A 10 kg camera head stands on this seat, 40 a year, and its aim depends on how little the seat gives. The head's base has four M6 clearance holes on a 120 mm square, and two 4 mm dowel holes 138 mm apart on the cross axis that keep its zero. Below are four 16 mm posts tapped M5 on a 276 × 116 mm pattern with the same centre; a thin deck sheet, with a 40 mm cable hole on that centre, lies flat on top, the cover's opening is 300 mm wide, and the worst load is 200 N down with 100 N sideways, 200 mm up.

The deck is too thin to hold the head, so this plate spans the posts. It is 294 × 144 × 6 mm in 6061-T6, with 3 mm to the opening on each side.

Between post and head bolt lie 78 mm. The load bends the plate there by about 13.5 N m, or 17 MPa. Stiffness decides the thickness: a load along the plate's length tips the head by about 0.03°, where a 3 mm plate would give eight times as much. A load across it also twists the plate and tips the head further, which is to be measured.

The outline is laser cut. Holes that need accuracy follow in a jig: two reamed for pressed dowels and four tapped M6. Bolts driven up through these threads stay put as studs, so the head goes on from above with nobody holding a bolt underneath. The M5 post screws are countersunk to let the deck lie flat.

The part in FreeCAD (millimetres):

```python
"""Bridge."""

import math

import FreeCAD as App
import Part
from FreeCAD import Vector

BRIDGE = (294, 144, 6)
BRIDGE_POSTS = (276, 116)
CABLE_HOLE = 40
PLATE_R = 10
BASE_BOLTS = 120
BASE_DOWEL, BASE_DOWEL_PITCH = (4, 14), 138
CLEAR = {2.5: 2.9, 3: 3.4, 4: 4.5, 5: 5.5, 6: 6.6, 8: 9}


def ring(pcd, count, start=0):
    angles = [math.radians(start + 360 * k / count) for k in range(count)]
    return [Vector(pcd / 2 * math.cos(a), pcd / 2 * math.sin(a), 0) for a in angles]


def grid(dx, dy):
    return [Vector(i * dx / 2, j * dy / 2, 0) for i in (-1, 1) for j in (-1, 1)]


BASE_DOWELS = ring(BASE_DOWEL_PITCH, 2)
BRIDGE_HOLES, BASE_HOLES = grid(*BRIDGE_POSTS), grid(BASE_BOLTS, BASE_BOLTS)


def drill(part, places, d, depth):
    return part.cut([Part.makeCylinder(d / 2, depth, p) for p in places])


def countersink(part, places, d, depth):
    """For ISO 10642."""
    part = drill(part, places, CLEAR[d], depth)
    head = 0.62 * d
    return part.cut([Part.makeCone(d / 2, 1.12 * d, head, p + Vector(0, 0, depth - head)) for p in places])


def oblong(w, h, t, radius):
    plate = Part.makeBox(w, h, t, Vector(-w / 2, -h / 2, 0))
    corners = [e for e in plate.Edges if e.BoundBox.ZLength > t / 2]
    return plate.makeFillet(radius, corners)


def make_bridge():
    """Head seat: four M6 on a 120 square round a 40 cable hole; two dowels keep the pan's zero."""
    t = BRIDGE[2]
    bridge = oblong(*BRIDGE, PLATE_R)
    bridge = drill(bridge, [Vector(0, 0, 0)], CABLE_HOLE, t)
    bridge = drill(bridge, BASE_HOLES, 6, t)
    bridge = drill(bridge, BASE_DOWELS, BASE_DOWEL[0] - 0.03, t)
    return countersink(bridge, BRIDGE_HOLES, 5, t)


result = make_bridge()
Part.show(result)
```
